Under a survey drone, this piece receives the shoe of a 3 kg sensor, slid in by hand from the tail (+y) and changed often, in dust. Datum is the centre of its underside, z up. The shoe is a 60° dovetail, 55.8 mm wide at z 0, growing upward to z 7.7, with its top at 8.7. It must stop on a fixed 4 mm pin at x 0, y 25, whose tip is at z 5. From the -x side, at z 5, an M4 thumb screw at y 10 and an M6 latch plunger at y -14 reach in to about 28 mm from the centre. A 2 mm plate above holds the piece by M4 screws at (±38.5, ±26), put in from above. Weight counts; 60 a year.

A hand-fitted slide needs true flanks and threads that last, so the rail is milled from 6061-T6 and anodised.

The dovetail is 56 mm wide at its mouth and 9 mm deep. That gives the shoe 0.1 mm a side and 0.3 mm overhead, enough to slide with some dust. The thumb screw then takes up the play.

The block is 88 × 72 × 21 mm. At screw height this leaves 13 mm of side wall, room for the plunger's thread. The M4 holes from above are 9.5 mm deep and end at z 11.5, above the dovetail's roof.

Much of the middle does no work. A pocket of 66 × 42 mm, 9.5 mm deep, takes out 26 cm³, about 70 g, and leaves a 2.5 mm web over the slide. It ends at y 21, so the stop pin's hole at y 25 runs through 12 mm of solid metal.

The part in FreeCAD (millimetres):

```python
"""Payload rail."""

import math
import FreeCAD as App
import Part
from FreeCAD import Vector

PRESS = 0.03  # how much the reamed hole of a dowel is under size
RAIL, RAIL_POCKET, RAIL_SCREW_AT, RAIL_TAP = (88, 72, 21), (66, 42, 9.5), (38.5, 26), 7.5
DOVETAIL_W = 56
DOVETAIL_H = 9
DOVETAIL_ANGLE = 60
SHOE_POCKET = (30, 54, 12)
LOCK_Y = 10
LOCK_Z = 5
PLUNGER_Y = -14
PLUNGER_THREAD = (6, 11)
STOP_PIN = (4, 10)


def four(x, y, y0=0):
    return [(x, y0 + y), (-x, y0 + y), (-x, y0 - y), (x, y0 - y)]


def rod(d, start, way, length):
    return Part.makeCylinder(d / 2, length, Vector(*start), Vector(*way))


def rounded_box(length, width, height, radius, z=0):
    box = Part.makeBox(length, width, height, Vector(-length / 2, -width / 2, z))
    return box.makeFillet(radius, [e for e in box.Edges if abs(e.Curve.Direction.z) > 0.5])


RAIL_SCREWS = four(*RAIL_SCREW_AT)
RAIL_SIDE_THREADS = ((LOCK_Y, 4), (PLUNGER_Y, PLUNGER_THREAD[0]))
FLARE = 1 / math.tan(math.radians(DOVETAIL_ANGLE))
STOP_PIN_Y = (SHOE_POCKET[1] - STOP_PIN[0]) / 2  # it meets the tail end of the shoe's pocket

mouth, roof = DOVETAIL_W / 2, DOVETAIL_W / 2 + DOVETAIL_H * FLARE
part = rounded_box(*RAIL, 3)

profile = [(-mouth, 0), (mouth, 0), (roof, DOVETAIL_H), (-roof, DOVETAIL_H), (-mouth, 0)]
dovetail = Part.Face(Part.makePolygon([Vector(x, -RAIL[1], z) for x, z in profile]))
part = part.cut(dovetail.extrude(Vector(0, 2 * RAIL[1], 0)))

part = part.cut(rounded_box(*RAIL_POCKET, 6, z=RAIL[2] - RAIL_POCKET[2]))

for x, y in RAIL_SCREWS:
    part = part.cut(rod(4, (x, y, RAIL[2]), (0, 0, -1), RAIL_TAP))
    part = part.cut(rod(3.3, (x, y, RAIL[2]), (0, 0, -1), RAIL_TAP + 2))
for y, d in RAIL_SIDE_THREADS:
    part = part.cut(rod(d, (0, y, LOCK_Z), (-1, 0, 0), RAIL[0] / 2))
part = part.cut(rod(STOP_PIN[0] - PRESS, (0, STOP_PIN_Y, 0), (0, 0, 1), RAIL[2]))

result = part.removeSplitter()
Part.show(result)
```
